- This is the top plate of a lift. It joins six push rods to the linear slide above.
- Datum: the plate's centre, x along the slide.
- Below: 16 mm rods at (±132, ±49) and (0, ±78), each with an M8 thread in its end.
- Above: a flat slide bed, 470 x 150 mm, centred. Its M6 screws come from above at (±50, ±34) and (±150, ±34); 6 mm dowels at (25, 34) and (-25, -34) set its direction.
- The bed covers most of the rod screws.
- Load: 47 kg travels 150 mm either way along x, making 69 N m, with 53 N m across it at the same time, besides the bed's own weight.
- It is lifted with the load, so mass counts.
- Clean indoor air; 30 needed yearly.

The slide needs a flat seat and the rods need square ends, so this is one plate of 6061-T6, 400 x 205 x 18 mm, milled on both faces.

Each rod enters a bored seat 4 mm deep from below and is pulled up by an M8 screw. The screw heads sit 8.5 mm deep, below the surface, because the bed lies over them. That leaves 5.5 mm of plate clamped between head and rod.

The bed's eight M6 threads run through the full thickness. The outer four, at x = ±150, spread the 69 N m over 300 mm instead of 100. Two reamed holes take the dowels.

Five pockets from below, 11 mm deep, remove about 0.9 kg from 4 kg. They lie between the rods and threads, which keep their full 18 mm, and leave a 7 mm skin under the bed.

The part in CadQuery (millimetres):

```python
"""Deck."""

import cadquery as cq


def corners(u, v):
    return [(a * u, b * v) for a in (-1, 1) for b in (-1, 1)]


CLEARANCE = {8: 9}
COUNTERBORE = {8: 14}
SUNK = {m: m + 0.5 for m in CLEARANCE}  # depth of a usual counterbore
LEAD_IN = 0.5
PLATE_L, PLATE_W, PLATE_T, PLATE_R = 400, 205, 18, 3
ROD_D = 16
ROD_SEAT = 4
PUSH_RODS = corners(132, 49) + [(0, -78), (0, 78)]
RELIEF_DEPTH, RELIEF_R = 11, 10  # pockets under the plates
DECK_RELIEFS = [(x, 0, 46, 176) for x in (-88, 88)] + [(x, 0, 28, 176) for x in (-176, 176)] + [(0, 0, 110, 36)]
BED_SCREWS, BED_OUTER_SCREWS, BED_DOWELS = corners(50, 34), corners(150, 34), [(25, 34), (-25, -34)]


def rounded_plate(length, width, height, radius):
    return cq.Workplane("XY").box(length, width, height, centered=(True, True, False)).edges("|Z").fillet(radius)


def reliefs(plate, pockets):
    for x, y, length, width in pockets:
        plate = plate.cut(rounded_plate(length, width, RELIEF_DEPTH, RELIEF_R).translate((x, y, 0)))
    return plate


def rod_seats(plate, rods):
    """Bored seats with their lead-in below, counterbored screw holes above."""
    seats = cq.Workplane("XY").pushPoints(rods).circle(ROD_D / 2).extrude(ROD_SEAT)
    return (
        plate.cut(seats)
        .faces("<Z")
        .edges("%CIRCLE")
        .filter(lambda e: abs(e.radius() - ROD_D / 2) < 1e-6)
        .chamfer(LEAD_IN)
        .faces(">Z")
        .workplane(origin=(0, 0, PLATE_T))
        .pushPoints(rods)
        .cboreHole(CLEARANCE[8], COUNTERBORE[8], SUNK[8])
    )


def make_deck():
    plate = rounded_plate(PLATE_L, PLATE_W, PLATE_T, PLATE_R)
    plate = reliefs(plate, DECK_RELIEFS)
    plate = rod_seats(plate, PUSH_RODS)
    return (
        plate.faces(">Z")
        .workplane(origin=(0, 0, PLATE_T))
        # threads at their major diameter
        .pushPoints(BED_SCREWS + BED_OUTER_SCREWS)
        .hole(6)
        # reamed dowel holes
        .faces(">Z")
        .workplane(origin=(0, 0, PLATE_T))
        .pushPoints(BED_DOWELS)
        .cskHole(6, 6 + 0.6, 90)
    )


result = make_deck()
```
